- Ties the feet of a moulding machine's two frame plates together and stands the frame on two levelling mounts.
- Datum: midway between the mounts, level with the underside of the frame plates, 85 mm above the floor.
- Frame plates: 150 mm thick, inner faces 370 mm to either side. Their feet run at least 220 mm lengthwise each way.
- Mounts: upright M24 x 2 studs, 300 mm to either side, threaded up to 105 mm above the datum. The setter levels the machine by turning them, then locks each with a nut 19 mm high.
- Each mount carries up to 5,000 kg (49 kN) through its stud alone.
- A cable tray is welded on top, from 5 to 265 mm to one side.
- Oily workshop floor.
- 240 a year.

The mounts carry the frame through their threads, so this part has to be a thick nut as well as a tie. I cut it from 60 mm S355 plate, 300 x 740 mm, and weld it between the frame plates.

The two M24 x 2 holes are tapped right through. That gives 60 mm of thread, 2.5 diameters, and still leaves 45 mm of stud above for the lock nut.

Each stud stands only 70 mm from a frame plate, so bending is small. Treating the ends as hinged, 49,000 × 70 / (276 × 60² / 6) = 21 N/mm² at the tapped hole.

The 300 mm length gives each end a long seam to its frame plate. The top stays flat for the cable tray. There is nothing else to machine, so a plain rectangle with two holes is enough, and it is painted with the frame.

The model, in CadQuery:

```python
"""Frame sole."""

import cadquery as cq

FRAME_IN = 370
SPACER_T = 60
SOLE_W = 300
FRAME_FOOT_Y = 300
FOOT_THREAD = 24

result = (
    cq.Workplane("XY")
    .rect(SOLE_W, 2 * FRAME_IN)
    .pushPoints([(0, -FRAME_FOOT_Y), (0, FRAME_FOOT_Y)])
    .circle(FOOT_THREAD / 2)
    .extrude(SPACER_T)
)
```
